We need the inner wall of a ball guide's U-turn, 9,600 a year. The turn's axis stands upright in the carriage's flat end face; take it and the plane of the ball centres as datum.

Balls of 6 mm run round that axis on a 6.5 mm radius, through half a turn, in both directions at 0.4 m/s in grease. A plastic cap forms the outside of the turn. Its seat for your piece is a half-round recess of 3.3 mm radius, 14 mm high. From the end face two blind holes run straight in, 1.5 mm across and 7 mm deep, 5.1 mm above and below the ball plane.

The piece must stay in the cap while the cap is handled. Once mounted, the end face shuts it in.

Once mounted, the end face holds the piece, so it only needs a light grip before that. I mould it in acetal, which is slippery for the balls and springy enough for a press fit.

The body is half a cylinder of 3.25 mm radius. The balls' inner side runs at 6.5 - 3 = 3.5 mm, so they have 0.25 mm play. Its flat side lies in the carriage's end face. At 13.4 mm high it sits in the 14 mm recess with 0.3 mm free at each end.

Two pegs, 1.6 mm across, press into the 1.5 mm holes. They reach 6.5 mm from the axis, 0.5 mm short of the holes' ends, and are chamfered to start easily. They cross the turn above and below the balls: a peg's near side is 4.3 mm from the ball plane, and a ball reaches only 3 mm.

The model, in build123d:

```python
"""Return guide. The inside of a turn. Its pegs keep it in the cap until the carriage's end face shuts it in."""

from build123d import *

EDGE = 0.3
TURN_R, RETURN_D = 6.5, 6.5
TURN_H = 14
INSERT_R = TURN_R - RETURN_D / 2
INSERT_PEG_D = 1.6
INSERT_PEG_Z = 5.1
INSERT_PEG_X = 6.5
UP = (Align.CENTER, Align.CENTER, Align.MIN)


def across(x, way=1):
    """The plane across the travel at x, facing forward or back; its sketch has z upward."""
    return Plane((x, 0, 0), x_dir=(0, way, 0), z_dir=(way, 0, 0))


def seat(point, way):
    """A place on a face that looks along way."""
    return Plane(point, z_dir=way).location


with BuildPart() as guide:
    with Locations(*[seat((0, 0, s * INSERT_PEG_Z), (1, 0, 0)) for s in (-1, 1)]):
        Cylinder(INSERT_PEG_D / 2, INSERT_PEG_X, align=UP)
    chamfer(guide.edges().filter_by(GeomType.CIRCLE).group_by(Axis.X)[-1], EDGE)
    Cylinder(INSERT_R, TURN_H - 2 * EDGE)
    split(bisect_by=across(0))

result = guide.part
```
